This bracket joins the pitch motor of a drone's gimbal to the two flat arms that hold the camera from above and below. The camera hangs from this one side.

Datum: the pitch axis and the motor's output face, x toward the camera, y aft.

- Motor: 28 mm across, four M2 threads on a 14 mm circle at 45 degrees, screws M2 x 6 entering by 2.5 mm. Leads pass through its 7 mm bore into the camera. In the bracket they run through two silicone bushes, 6.9 mm outside, 6 mm inside and 3 mm long, which are glued in end to end.
- Camera arms: their inner faces lie 25 mm above and below the axis. Each is held by two M2 screws at x = 3, y = -7 and -1, which need 5 mm of thread.
- The camera's flank lies at x = 12.5 and slides fore and aft by a few millimetres for balancing. Nothing may stand proud of the bracket on that side.

Camera and arms weigh about 0.1 kg, centred near x = 44. Allow 5 g. Volume is 100 a year.

Both ends need threads and must stay square to the motor's face, so I mill the bracket in one piece from 6061.

The load is small: 0.1 x 49 x 0.041 = 0.20 N m at 5 g. The M2 threads in the ends set the thickness. At 6 mm each has 2 mm of metal beside it, and x = 3 falls in the middle. They are threaded 5.5 mm deep.

A 28 mm disc matches the motor's face. Across it runs an upright bar, 12 mm wide and 50 mm high, centred 4 mm ahead of the axis under the arms' screws. Radii of 3.2 mm blend the two and suit the cutter.

The motor's screws sit in 4.4 mm counterbores, 2.5 mm deep. Their 2 mm heads disappear, so the camera can slide past. The 3.5 mm left under the heads gives an M2 x 6 its 2.5 mm in the motor. A 7 mm hole on the axis carries the leads on.

The part in OpenSCAD (millimetres):

```openscad
// Camera bracket. The motor's output face lies at x = -23.5 here, not at 0; y and z are measured from the pitch axis.

$fn = 96;

CLEAR_M2 = 2.4;
TAP_DRILL_M2 = 1.6;
CABLE_BUSH = [7, 6, 3];
GM_D = 28;
GM_L = 14;
GM_BORE = CABLE_BUSH[0];
GM_PCD = 14;
YOKE_X = -37.5;
BRACKET_X = YOKE_X + GM_L;
BRACKET_T = 6;
BRACKET_W = 12;
BRACKET_Y = -4;
CAMERA_H = 48;
CAMERA_PAD = 1;
eps = 0.01;

function polar(r, a) = [r * cos(a), r * sin(a)];
function circle_of(r, count, first = 0) =
    [for (k = [0 : count - 1]) polar(r, first + k * 360 / count)];

AXIS = [[0, 0]];
GM_SCREWS = circle_of(GM_PCD / 2, 4, 45);
BRACKET_H = CAMERA_H + 2 * CAMERA_PAD;
ARM_BOLTS = [for (side = [1, -1]) [BRACKET_X + BRACKET_T / 2, BRACKET_Y + side * 3]];

// Cylinders at the spots, from start to end along z.
module rounds(d, spots, start, end) {
    for (p = spots)
        translate([p[0], p[1], start])
            cylinder(d = d, h = end - start);
}

module bracket_outline() {
    offset(r = -3.2) offset(delta = 3.2) {
        circle(d = GM_D);
        translate([BRACKET_Y, 0])
            square([BRACKET_W, BRACKET_H], center = true);
    }
}

difference() {
    // Drawn in y and z, extruded along x
    translate([BRACKET_X, 0, 0])
        rotate([90, 0, 90])
            difference() {
                linear_extrude(BRACKET_T) bracket_outline();
                rounds(GM_BORE, AXIS, -eps, BRACKET_T + eps);
                rounds(CLEAR_M2, GM_SCREWS, -eps, BRACKET_T + eps);
                rounds(4.4, GM_SCREWS, BRACKET_T - 2.5, BRACKET_T + eps);
            }

    for (side = [0, 1])
        mirror([0, 0, side]) {
            rounds(2, ARM_BOLTS, BRACKET_H / 2 - 5.5, BRACKET_H / 2 + eps);  // M2
            rounds(TAP_DRILL_M2, ARM_BOLTS, BRACKET_H / 2 - 7, BRACKET_H / 2 + eps);
        }
}
```
